A flat battery cell in a toy quadcopter must not rattle, but it swells a little with age and must never be pinched hard. We need something soft between it and the lid above.

The gap from the cell's top to the lid's two ribs is 2 mm. The ribs are 1.0 thick at their lower edges, with centres 5 apart, and run across the whole lid. The cell is 20.5 wide. About 1 N of push is right; the cell weighs 7.8 g. The piece has to stay on the lid when the lid is lifted, and the line can't wait for glue to cure. The lid opens at every charge. 200,000 a year.

The push must stay gentle while the gap varies, which calls for soft foam. I use polyurethane strip 3 mm thick, squeezed to 2 in the gap. A third of its thickness is then working travel, so a little swelling of the cell changes the force slowly.

The pad is 8 mm square. One newton over that area is 1 / 64 = 0.016 N/mm² on the cell. The two ribs bear on only 2 × 1.0 × 8 = 16 mm², so under them it is up to 0.062. Soft foams give pressures of this order at this squeeze; check it on the chosen grade. Eight millimetres also spans both ribs, whose outer faces are 6 apart, so the pad cannot tip.

It is die cut from strip that is self-adhesive on one face. That face sticks to the ribs and holds at once, and the plain face lets go of the cell. Corners are rounded to 1.5.

CAD program (build123d, mm):

```python
"""Cell pad."""

from build123d import *

PAD_X = 8
PAD_Y = 8
PAD_CORNER = 1.5
PAD_T = 3

with BuildPart() as pad:
    with BuildSketch():
        RectangleRounded(PAD_X, PAD_Y, PAD_CORNER)
    extrude(amount=PAD_T)

result = pad.part
```
